Background: a ring that holds eight springs sits on a shoulder near the top of a punch tool's driver. This part clamps it there. Heights are from the ring's top face.

Requirements:
- Driver: 2-5/8 inch-16 male thread, from -0.5 mm to its strike face at +10.5 mm, with a 1.1 mm chamfer at the top.
- The press ram lands on the strike face and must never touch this part.
- Ring: 66.9 mm bore with a 0.8 mm chamfer. Eight 4.8 mm vents on a 97 mm circle must stay open.
- Spring force: 2.4 kN upwards at rest, 5.0 kN at full stroke, 300 times a minute.
- It must not work loose, yet must come off for a change of springs without damage to the driver's thread.
- Oiled surroundings.
- 500 a year.

The vents set the outside: their inner edges lie on 92.2 mm, so an 88.9 mm nut leaves them open. The ram sets the height: 10 mm keeps the top 0.5 mm below the strike face.

Nearly six turns engage. Over about 9 mm of thread, 5 kN gives a shear stress of only some 5 MPa, so 42CrMo4 needs no hardening here. Thread and seat are turned in one set-up, so that the nut clamps squarely. The top slopes at 15 degrees from a 72 mm flat to the rim.

Two M6 holes, opposite each other, take set screws with brass tips. These bear on the driver's thread without bruising it, and thread locker keeps them in place. The holes lie 4.2 mm above the seat, which leaves 1.2 mm of steel below them. Above them only 0.5 mm remains at the rim, but the slope thickens it inwards, where the screws sit.

The model, in FreeCAD:

```python
"""Retaining nut."""

import math
import FreeCAD as App
import Part
from FreeCAD import Vector

INCH = 25.4
EDGE = 0.5  # broken edges
TOP_D = (2 + 5 / 8) * INCH
NUT_D, NUT_H, NUT_FLAT_D, NUT_SLOPE = 88.9, 10, 72, 15
NUT_RIM = NUT_H - (NUT_D - NUT_FLAT_D) / 2 * math.tan(math.radians(NUT_SLOPE))
SET_D = 6
SET_Z = 4.2
SET_ANGLES = (-138, 42)


def turned(*corners):
    """Revolves a section, given as (diameter, z) corners, about z."""
    points = [Vector(d / 2, 0, z) for d, z in corners]
    section = Part.Face(Part.makePolygon(points + points[:1]))
    return section.revolve(Vector(0, 0, 0), Vector(0, 0, 1), 360)


nut = turned(
    (TOP_D + EDGE, 0), (NUT_D - EDGE, 0), (NUT_D, EDGE / 2),
    (NUT_D, NUT_RIM), (NUT_FLAT_D, NUT_H),
    (TOP_D + 2 * EDGE, NUT_H), (TOP_D, NUT_H - EDGE), (TOP_D, EDGE / 2),
)
for angle in SET_ANGLES:
    outward = App.Rotation(Vector(0, 0, 1), angle).multVec(Vector(1, 0, 0))
    nut = nut.cut(Part.makeCylinder(SET_D / 2, NUT_D, Vector(0, 0, SET_Z), outward))

result = nut
Part.show(result)
```
